Service staff reach plugs and sensors under a vehicle's end cover through an opening that this part closes. A console or tray hangs close above it, so it can swing up only about 11°, and a key reaches screws only from the vehicle's sides.

Datum: centre of the opening, s down the slope, y across, mm.
- Opening: 117 × 483, corners R6, in a 1.5 thick sheet; the outer faces are to lie flush.
- Two hinges with pull-out pins: pin line at s 57.8, centred at y ±195. Each leaf takes two M3 screws, 12.5 up the slope from the pin line and 20 apart.
- Tabs can be welded under the opening's edge wherever closing screws are wanted.
- Load: a hand leaning on it, indoors.
- Quantity: 80 a year.

With 11° of swing this cannot work as a door. It has to come right off: closing screws out, hinge pins out, then away down the slope. So I keep it a flat sheet with no folded rim that could catch on the opening.

It is 1.52 mm DC01, laser-cut to 114 × 480 mm with R5 corners. That leaves a gap of 1.5 mm all round and brings the outer face flush with the sheet around it.

There are only two closing screws, M4, at y ±228. That is 12 mm from the ends, as near the vehicle's sides as the sheet sensibly allows, because a key cannot get in at the middle. The hinge side has four 4.2 mm holes for M3 clinch nuts, so the leaves can be screwed on from outside with no loose nut behind the sheet.

The flat sheet alone would not carry a leaning hand. Taken as a beam 456 mm long between the closing screws, it sags about 28 mm under 100 N at its middle, at 260 MPa, and DC01 can yield from 140 MPa. So a 30 × 6 mm flat bar of S235, 410 mm long, is stitch-welded across its underside in line with the closing screws. Even counted alone over the 456 mm, the bar sags only 1.7 mm under the same 100 N, at 63 MPa. It ends 23 mm short of each screw, clear of the tabs there. On the way off, the bar has to pass over the hinge knuckles that stay on the slope, 8 mm high. They also overhang the hatch's lower edge by 3 mm, so its upper edge is first swung up clear of the sheet around it, and the hatch is pushed 4 mm up the slope to free the lower one. The hatch must then be lifted 16 mm before it slides away down the slope, and the 11° of swing shows that there is about 22 mm of room over its upper edge.

CAD program (build123d, mm):

```python
"""Hatch. Under the console or the tray it cannot swing up: with its two screws and its hinge pins out, it is lifted over the hinge knuckles and drawn off down the slope.

x runs down the slope, with the opening's centre at x = 109; y runs across, and z = 0 is the outer face.
"""

from build123d import *

T_SKIN = 1.52
CLEAR = {3: 3.4, 4: 4.5, 5: 5.5, 6: 6.6, 8: 9, 10: 11}  # clearance holes; a hole at the screw's own size is tapped
CLINCH = {3: (4.2, 6.3, 1.5), 4: (5.4, 7.9, 2), 5: (6.4, 8.7, 2), 6: (8.7, 11, 4)}  # self-clinching nuts: hole, body, height
NUT_HOLE = {d: nut[0] for d, nut in CLINCH.items()}
SIDES = (-1, 1)  # near side first
HINGE_HOLES = (12.5, 10)
HATCH_S, HATCH_W, HATCH_HINGE_Y, HATCH_GAP = (52, 166), 240, 195, 1.5  # s runs down the slope
HATCH_SCREWS = [(115, side * (HATCH_W - 12)) for side in SIDES]  # at its ends, where a key reaches them from the vehicle's sides
HATCH_BAR = (30, 410, 6)  # S235, stitch-welded underneath: it carries a leaning hand, and is flat so as to pass over the hinge knuckles
CUT = Mode.SUBTRACT


def rounded(length, width, r, at=(0, 0)):
    with BuildSketch() as sketch:
        with Locations(at):
            RectangleRounded(length, width, r)
    return sketch.sketch


def along_z(sketch, z0, z1, mode=Mode.ADD):
    extrude(Plane.XY.offset(z0) * sketch, z1 - z0, dir=(0, 0, 1), mode=mode)


def rounds(points, d, length, axis="z", mode=Mode.ADD):
    """Cylinders with their middles on the points."""
    with Locations(*points):
        Cylinder(d / 2, length, rotation={"x": (0, 90, 0), "y": (90, 0, 0), "z": (0, 0, 0)}[axis], mode=mode)


def holes(points, d, axis="z", length=30):
    if points:
        rounds(points, d, length, axis, CUT)


HATCH_HINGE_S = HATCH_S[1] + HATCH_GAP / 2


def hatch_hinge_holes(leaf):
    return [(HATCH_HINGE_S + leaf * HINGE_HOLES[0], side * HATCH_HINGE_Y + end * HINGE_HOLES[1]) for side in SIDES for end in SIDES]


with BuildPart() as hatch:
    along_z(rounded(HATCH_S[1] - HATCH_S[0], 2 * HATCH_W, 5, (sum(HATCH_S) / 2, 0)), -T_SKIN, 0)
    with Locations((HATCH_SCREWS[0][0], 0, -T_SKIN)):
        Box(*HATCH_BAR, align=(Align.CENTER, Align.CENTER, Align.MAX))
    holes(hatch_hinge_holes(-1), NUT_HOLE[3])
    holes(HATCH_SCREWS, CLEAR[4])

result = hatch.part
```
